This cross-frame stands in the pod of an unmanned aircraft and takes the front of its wing. Datum: the pod's centre plane and the ground; y sideways, z up.

- Pod inside: 261 wide, widest at z 425, from z 288.4 to 557.6, with well-rounded corners. A 20 × 1 mm strip runs along belly and back on the centre line.
- Wing dowels: 10 mm, at y ±86, z 526.6. At 3.8 g each lifts with 360 N.
- Wing connectors: three sockets, 22 × 8 mm, at y −28, 0 and 28, z 494.6.
- Floor: 170 wide, its underside at z 308, 3 thick; it passes through.
- Two equipment rails, 14 wide and 9 high, end here at y ±86 to ±100 from z 451. A 3 mm tray lies on them.
- One 3.5 mm lead passes each side at y ±110, z 412.

100 a year.

Many openings have to sit in true relation to each other, and the dowel load is the only large one. A flat sheet cut in one pass does that: 6 mm birch plywood, laser-cut.

Each dowel hole is 10.3 mm, so that the wing slides in freely. Bearing is 360 / (10 × 6) = 6 MPa. About 18 mm of wood remains above the hole; two shear planes of 18 × 6 mm give 1.7 MPa.

The connector windows have 0.1 mm of room at each end and 0.15 mm above and below, which locates the sockets for gluing. The rail slots are 12.3 mm high, so the tray's tabs enter above the rails.

Two large openings with 14 mm corners lighten the middle. The upper one stops at y ±62, which keeps 19 mm of wood beside each dowel hole. The leads get 12 mm holes at y ±112.

CAD program (build123d, mm):

```python
"""Wing frame. Takes the wing's two dowels, the sockets for its three plugs and the rails' ends.

The finished piece lies flat: its x is the brief's y, its y is the brief's z, and its thickness runs aft along z."""

import functools
import math
from bisect import bisect
from build123d import *

POD_WALL = 1.4
DRAFT = 1.5     # the flat belly and back lean this much from the mould's parting
BOND = 0.1      # glue line
PARTING = 0.17  # glue line between two formed halves
POD_ROWS = [(0, 3, 376, 382, 379, 2, 2), (3, 18, 357, 400, 379, 2, 2), (10, 32, 339, 418, 379, 2, 2), (24, 48, 320, 438, 380, 2, 2.1),
            (45, 63, 305, 459, 382, 2, 2.2), (75, 79, 295, 483, 385, 2, 2.3), (110, 92, 290, 505, 388, 2, 2.4), (155, 105, 288, 528, 392, 2.1, 2.6),
            (210, 116, 287, 549, 396, 2.1, 2.8), (270, 123, 287, 562, 401, 2.2, 3), (340, 128, 287, 568, 406, 2.2, 3.3), (420, 131, 287, 569, 411, 2.3, 3.6),
            (550, 132, 287, 563, 420, 2.5, 4), (660, 132, 287, 560, 425, 2.6, 4.4), (780, 132, 287, 559, 425, 2.8, 4.8), (850, 132, 287, 559, 425, 3.1, 5),
            (900, 132, 287, 559, 425, 4.3, 5.2), (950, 132, 287, 559, 425, 8, 5.5), (1000, 132, 287, 559, 425, 9.5, 5.8),   # the shoulders flare over the wing's nose
            (1100, 132, 287, 558, 425, 8, 6), (1240, 132, 287, 558, 425, 6, 6), (1380, 132, 287, 558, 425, 6, 6)]
STRIP_W = 20
STRIP_T = 1
BELLY_STRIP_X = 200
WING_X, WING_Z, INCIDENCE = 919, 526, 2
THRUST_Z = 432
PLUG_W = 22
PLUG_H = 8
DOWEL_Z = 1
DOWEL_RISE = 3.5
DOWEL_D = 10
WING_BOLT_Y = 86
FLOOR_Z = 308
FLOOR_HALF = 85
FLOOR_T = 3
END_FRAME_X = 770
WING_FRAME_X = 900
HEAVY_FRAME_T = 6
TRAY_Z = 460
TRAY_HALF = 100
RAIL_W = 14
PLATE_T = 9
REAR_WAY = (112, 412)
WING = Pos(WING_X, 0, WING_Z) * Rot(0, INCIDENCE, 0)
SLIDE = Pos(0, 0, DOWEL_Z) * Rot(0, -DOWEL_RISE, 0)   # the wing slides home along this x
DOWEL = SLIDE * Rot(0, 90, 0)
ACROSS = Location(Plane.YZ)     # lays a flat piece across the pod


@functools.cache
def row_curves(rows):
    """Each row's place on its curve, and the slopes there. A round nose grows with the root of the station."""
    spot = (lambda x: math.sqrt(max(x - rows[0][0] + 0.08, 0))) if rows[0][1] < 5 else (lambda x: x)
    us = [spot(r[0]) for r in rows]
    rates = [[(v - u) / (ub - ua) for u, v in zip(a, b)] for a, b, ua, ub in zip(rows, rows[1:], us, us[1:])]
    return spot, us, [rates[0], *([2 * p * q / (p + q) if p * q > 0 else 0 for p, q in zip(a, b)] for a, b in zip(rates, rates[1:])), rates[-1]]


def row_at(rows, x):
    """The row at station x, on curves that pass through the given rows and never overshoot them."""
    spot, us, slopes = row_curves(tuple(rows))
    k = min(max(bisect(us, spot(x)) - 1, 0), len(us) - 2)
    h = us[k + 1] - us[k]
    t = (spot(x) - us[k]) / h
    return [x, *((1 + 2 * t) * (1 - t) ** 2 * a + t * (1 - t) ** 2 * h * p + t * t * (3 - 2 * t) * b + t * t * (t - 1) * h * q
                 for a, b, p, q in list(zip(rows[k], rows[k + 1], slopes[k], slopes[k + 1]))[1:])]


def skin_point(rows, x, turn, inset=0.0):
    """A point and its normal at station x, turn degrees round from the back (0) by starboard to the belly (180), on a face that lies inset under the outside."""
    def on(row, a):
        station, half, low, high, mid, above, below = row
        s, c = math.sin(math.radians(a)), math.cos(math.radians(a))
        rise, n = (high - mid, above) if c > 0 else (mid - low, below)
        r = (abs(s) ** n + abs(c) ** n) ** (-1 / n)
        lean = math.tan(math.radians(DRAFT)) * min(max((n - 2) / 0.25 if c > 0 and rows is POD_ROWS else (n - 2.6) / 0.6, 0), 1)
        return Vector(station, half * r * s, mid + (rise - lean * half * r * abs(s)) * r * c)
    over = x
    for _ in range(4 if inset else 1):
        row = row_at(rows, over)
        normal = (on(row_at(rows, over + 0.02), turn) - on(row, turn)).cross(on(row, turn + 0.1) - on(row, turn - 0.1)).normalized()
        over = max(x + normal.X * inset, rows[0][0])
    point = on(row, turn) - normal * inset
    return Vector(x, point.Y, point.Z), normal


def half_ring(rows, x, inset=0.0, side=1, spots=16, parting=0.0):
    """One side of the section across x, from the back to the belly."""
    points = [skin_point(rows, x, 180 * k / spots, inset)[0] for k in range(spots + 1)]
    points = [Vector(x, side * p.Y if 0 < k < spots else parting, p.Z) for k, p in enumerate(points)]
    normals = [skin_point(rows, x, turn)[1] for turn in (0.11, 179.89)]
    ways = [Vector(0, side * n.Z, -n.Y).normalized() * (a - b).length for n, a, b in zip(normals, points[::spots], points[1::spots - 2])]
    return Edge.make_spline(points, ways, parameters=list(range(spots + 1)), scale=False)


def ring(rows, x, inset=0.0, side=0, spots=16):
    """The section across x; side 1 gives its starboard half, closed at the glue line."""
    edge = half_ring(rows, x, inset, 1, spots, side * PARTING / 2)
    return Wire([edge, Edge.make_line(edge @ 1, edge @ 0) if side else half_ring(rows, x, inset, -1, spots)])


def cross_section(rows, x, inset, spots=16):
    """A body's section laid in the XY plane: x to starboard, y up."""
    return Face((Pos(x, 0, 0) * ACROSS).inverse() * ring(rows, x, inset, 0, spots))


def at(place, x=0.0, y=0.0, z=0.0):
    return (place * Pos(x, y, z)).position


def way(place, x=0.0, y=0.0, z=0.0):
    return at(place, x, y, z) - place.position


def patch(x, y, radius=0.0):
    """A rectangle between two values of x and of y."""
    face = Face(Wire.make_polygon([(x[0], y[0]), (x[1], y[0]), (x[1], y[1]), (x[0], y[1])] if (x[1] - x[0]) * (y[1] - y[0]) > 0 else
                                  [(x[0], y[0]), (x[0], y[1]), (x[1], y[1]), (x[1], y[0])]))
    return face.fillet_2d(radius, face.vertices()) if radius else face


def disc(x, y, d):
    return Face(Wire.make_circle(d / 2, Plane((x, y, 0))))


def flat(thickness, outlines, openings=()):
    """A piece cut from sheet, lying on z = 0."""
    upright = lambda faces: [f if f.normal_at().Z > 0 else -f for f in faces]
    with BuildPart() as piece:
        with BuildSketch():
            add(upright(outlines))
            if openings:
                add(upright(openings), mode=Mode.SUBTRACT)
        extrude(amount=thickness, dir=(0, 0, 1))
    return piece.part


POD_PLUG = SLIDE * Pos(-14, 0, -32) * ACROSS
POD_PLUGS_Y = (-28, 0, 28)


def inside_point(x, y, turn=179.8, inset=POD_WALL + BOND / 2):
    """A point of the glue line on the inside of the pod's belly (turn 179.8) or back (0.2), and the normal there."""
    side, end = 90, turn
    for _ in range(16):
        turn = (side + end) / 2
        point, normal = skin_point(POD_ROWS, x, turn, inset)
        side, end = (turn, end) if point.Y > y else (side, turn)
    return point, normal


def inside_height(x, y, turn=179.8):
    return inside_point(x, y, turn)[0].Z


BELLY_STRIP_Z = inside_height(BELLY_STRIP_X, STRIP_W / 2)
BACK_STRIP_Z = inside_height(END_FRAME_X, STRIP_W / 2, 0.2) - STRIP_T


def strip_notch(z):
    """In a frame, for the strip that lies at that height."""
    return patch((-STRIP_W / 2 - BOND, STRIP_W / 2 + BOND), (z - BOND, z + 9) if z > THRUST_Z else (z - 9, z + STRIP_T + BOND))


def frame_outline(x, thickness):
    return (cross_section(POD_ROWS, x + thickness / 2, POD_WALL + 1.6 * BOND) - strip_notch(BELLY_STRIP_Z)).face()


def dowel_at(x):
    """The height of the wing's dowels at station x."""
    axis = WING * DOWEL
    return at(axis, z=(x - axis.position.X) / way(axis, z=1).X).Z


rails = [patch((s * (TRAY_HALF + BOND), s * (TRAY_HALF - RAIL_W - BOND)), (TRAY_Z - PLATE_T - BOND, TRAY_Z + FLOOR_T + 0.2)) for s in (-1, 1)]
plug_z = at(WING * POD_PLUG, z=-HEAVY_FRAME_T / 2).Z
sockets = [patch((y - PLUG_W / 2 - BOND, y + PLUG_W / 2 + BOND), (plug_z - PLUG_H / 2 - 1.5 * BOND, plug_z + PLUG_H / 2 + 1.5 * BOND)) for y in POD_PLUGS_Y]

result = flat(HEAVY_FRAME_T, [frame_outline(WING_FRAME_X, 0)],
            [patch((-FLOOR_HALF - BOND, FLOOR_HALF + BOND), (FLOOR_Z, 330)), patch((-100, 100), (318, 440), 14), patch((-74, 74), (420, 482), 14), patch((-62, 62), (509, 541), 14),
             *rails, *sockets, strip_notch(BACK_STRIP_Z), *(disc(s * REAR_WAY[0], REAR_WAY[1], 12) for s in (-1, 1)),
             *(disc(s * WING_BOLT_Y, dowel_at(WING_FRAME_X + HEAVY_FRAME_T / 2), DOWEL_D + 0.3) for s in (-1, 1))])
```
